The hub of a six-arm spraying drone is closed from above by one flat piece. Datum: hub centre, nose at 90 degrees, arms at 0, 60, 120 degrees and so on.

- Each arm's clamp lies under it: four M4 screws 138 and 172 mm out, 25.5 mm either side of the arm line, and one M4 on the line at 146.
- M3 cover posts on the arm lines at 173; M3 spacer posts midway between arms at radius 100.
- A power board of 76 mm corner radius lies below the centre; its plugs must be reached from above.
- Carries a satellite receiver, 54 mm across, 180 mm ahead of the centre, and two small modules at radius 128 (30 degrees) and 140 (270 degrees).
- The cover's inside is 192 mm out on the arm lines, 178 between them and 226 at the nose.
- Full lift bends each arm's root with 185 N m; a second plate lies 53 mm below, centre to centre.
- 300 a year, under a cover.

The plate has to tie six arm roots together and still let a hand reach the power board.

The two plates share each arm's moment as a couple: 185 N m / 53 mm = 3.5 kN in the plane of this one. I leave the middle open, 168 mm across, for the plugs and leads. The ring that remains is 89 mm wide between the arms. At 3 mm thick, less a post hole, it has 257 mm², so the mean stress is about 14 MPa.

That suits phenolic laminate sheet, which is light and can be routed with all its holes without a tool of its own. Holes are 3.4 mm for M3 and 4.5 mm for M4.

The edge follows the six clamps in shallow lobes inside the cover. At the nose a tongue runs out to 202 mm and narrows from 64 to 40 mm; it carries the satellite receiver.

The part in build123d (millimetres):

```python
"""Top plate."""

import math
from build123d import *

ARM_Z = 655  # arm axes above the floor
ARM_ANGLES = [0, 60, 120, 180, 240, 300]
GAP_ANGLES = [a + 30 for a in ARM_ANGLES]  # between the arms
CLEAR = {3: 3.4, 4: 4.5, 5: 5.5, 6: 6.6}  # clearance holes
PLATE_T = 3
DECK = 25  # inner faces of the two plates
PLATE_LOBE = [(175, 43), (183, 33)]  # half of the plate's edge at an arm
PLATE_CORNER = 4
BAY_R = 84  # wiring bay in the top plate
POST_R = 100
ROOT_SCREWS = [(x, y) for x in (138, 172) for y in (-25.5, 25.5)]
KEEPER_R = 146  # screw that keeps the arm from pulling out
COVER_POST_R = 173
BOARD_POST_R = 67
FEED_HOLES = [(112, -38), (130, -54)]
FEED_D = 12
KEEL_SOCKETS = [(-40, 100), (40, 100)]
GNSS_SHELF = (32, 20, 202)  # half widths at root and tip, and reach of the top plate's tongue under it
TRACK, LEG_Y, LEG_LEAN = 355, 88, 21  # half the track; legs fore and aft of the centre
FOAM_D = 46
SKID_Z = FOAM_D / 2
SOCKET_SCREWS = [(9 * math.cos(math.radians(a)), 9 * math.sin(math.radians(a))) for a in (0, 120, 240)]


def tan(degrees):
    return math.tan(math.radians(degrees))


def turned(point, degrees):
    """A point of the plan, turned about the origin."""
    c, s = math.cos(math.radians(degrees)), math.sin(math.radians(degrees))
    return (point[0] * c - point[1] * s, point[0] * s + point[1] * c)


def round_arms(points, angles=ARM_ANGLES):
    """The points, repeated at every arm."""
    return [turned(p, a) for a in angles for p in points]


def lobed(half):
    """A six-lobed outline from half of one lobe."""
    return round_arms([(x, -y) for x, y in half] + half[::-1])


def mirrored(half):
    """An outline from its right half."""
    return half + [(-x, y) for x, y in half[::-1]]


def outline(points, inset=0, blend=0):
    """A flat face through the points, set in and with its corners blended."""
    area = sum(a[0] * b[1] - a[1] * b[0] for a, b in zip(points, points[1:] + points[:1]))
    points = points if area > 0 else points[::-1]
    corners = []
    for a, b, c in zip(points[-1:] + points, points, points[1:] + points[:1]):
        u, v = (Vector(b) - Vector(a)).normalized(), (Vector(c) - Vector(b)).normalized()
        corners.append(Vector(b) + Vector(-u.Y - v.Y, u.X + v.X) * (inset / (1 + u.dot(v))))
    face = Face(Wire.make_polygon(corners))
    return face.fillet_2d(blend, face.vertices()) if blend else face


def leg_x(z):
    """Where the right legs' axes pass a height."""
    return TRACK - (z - SKID_Z) * tan(LEG_LEAN)


LEG_TOPS = [(side * leg_x(ARM_Z - DECK - PLATE_T), y) for side in (1, -1) for y in (-LEG_Y, LEG_Y)]
LEG_SCREWS = [(x + math.copysign(1, x) * u, y + math.copysign(1, x) * v) for x, y in LEG_TOPS for u, v in SOCKET_SCREWS]


def plate_holes(top):
    """Diameter and places of the round holes in the top or the bottom plate."""
    posts = round_arms([(POST_R, 0)], GAP_ANGLES) + round_arms([(COVER_POST_R, 0)])
    if top:
        return {CLEAR[3]: posts, CLEAR[4]: round_arms(ROOT_SCREWS + [(KEEPER_R, 0)])}
    return {CLEAR[3]: posts + round_arms([(BOARD_POST_R, 0)], GAP_ANGLES), CLEAR[4]: round_arms(ROOT_SCREWS) + LEG_SCREWS, FEED_D: FEED_HOLES + KEEL_SOCKETS}


top = True

rim, (root, tip, reach) = lobed(PLATE_LOBE), GNSS_SHELF
nose = 4 * len(PLATE_LOBE)  # the corners of two lobes come before it
shelf = mirrored([(root, rim[nose][1]), (tip, reach)]) * top
with BuildPart() as plate:
    with BuildSketch():
        add(outline(rim[:nose] + shelf + rim[nose:], blend=PLATE_CORNER))
        if top:
            add(outline(lobed([(BAY_R, 22)]), blend=8), mode=Mode.SUBTRACT)  # wiring bay
        for d, places in plate_holes(top).items():
            with Locations(*places):
                Circle(d / 2, mode=Mode.SUBTRACT)
    extrude(amount=PLATE_T)

result = plate.part
```
